A 22 kg refrigeration compressor stands on rubber grommets above the 2 mm steel floor pan of a chiller, and we need the front one of the two supports that carry it across the pan. Measured from the pan's centreline, its two M8 bolts stand 82 and 204 mm to the right. They go in from above and reach 10 mm below the support's top, into weld nuts 14 across flats and 6.5 high, which nobody can get at later. The pan is flat for 495 mm between its side bends. Allow for 3 g when the machine drops off a sill; 300 a year.

Half the compressor rests here, 54 N a bolt, or 162 N at 3 g. The thin pan would flex under that, so I fold a top-hat from 2 mm S235, laser cut first, and spot weld it to the pan before coating.

The crown is 36 wide and 16 high. That leaves 14 mm under it, enough for the nuts, and the bolt ends stay 6 mm above the pan. Two 13 mm brims give the spot welds their land. At 494 mm long it spans the flat and stops just short of the bends.

Taken alone as a beam on its ends, the hat has I = 6,450 mm⁴, its round bends counted. The bolts give 22,400 N mm at the inner hole, so the crown sees 22,400 × 7.5 / 6,450 = 26 MPa, before counting what the holes take and the pan adds. The bolt holes are 9 mm.

The part in FreeCAD (millimetres):

```python
"""Front rail."""

import FreeCAD as App
import Part
from FreeCAD import Vector

SIDES = (-1, 1)
CLEAR = {3: 3.4, 4: 4.5, 5: 5.5, 6: 6.6, 8: 9, 10: 11}
BASE_SHEET = 2
COMPRESSOR_X = 143
COMPRESSOR_FEET = (122, 203)
RAIL_HALF, RAIL_CROWN, RAIL_HEIGHT, RAIL_BRIM = 247, 36, 16, 13
FOOT_X = [COMPRESSOR_X + side * COMPRESSOR_FEET[0] / 2 for side in SIDES]


def round_bends(shape, corners, radius):
    """Fillet the lengthwise edges that pass through the (y, z) corners, on both sides of the rail."""
    edges = []
    for e in shape.Edges:
        c = e.CenterOfMass
        if abs(c.x) < 1e-3 and any(abs(abs(c.y) - y) < 1e-3 and abs(c.z - z) < 1e-3 for y, z in corners):
            edges.append(e)
    return shape.makeFillet(radius, edges)


def hat_rail():
    inner, outer, brim = RAIL_CROWN / 2 - BASE_SHEET, RAIL_CROWN / 2, RAIL_CROWN / 2 + RAIL_BRIM
    under = RAIL_HEIGHT - BASE_SHEET
    section = [
        (-brim, 0), (-inner, 0), (-inner, under), (inner, under), (inner, 0), (brim, 0),
        (brim, BASE_SHEET), (outer, BASE_SHEET), (outer, RAIL_HEIGHT),
        (-outer, RAIL_HEIGHT), (-outer, BASE_SHEET), (-brim, BASE_SHEET),
    ]
    points = [Vector(-RAIL_HALF, y, z) for y, z in section]
    face = Part.Face(Part.makePolygon(points + points[:1]))
    rail = face.extrude(Vector(2 * RAIL_HALF, 0, 0))

    # The outside and the inside of each bend
    rail = round_bends(rail, [(inner, 0), (outer, RAIL_HEIGHT)], 2 * BASE_SHEET)
    rail = round_bends(rail, [(inner, under), (outer, BASE_SHEET)], BASE_SHEET)

    holes = [Part.makeCylinder(CLEAR[8] / 2, BASE_SHEET + 2, Vector(x, 0, under - 1)) for x in FOOT_X]
    return rail.cut(holes)


result = hat_rail()
Part.show(result)
```
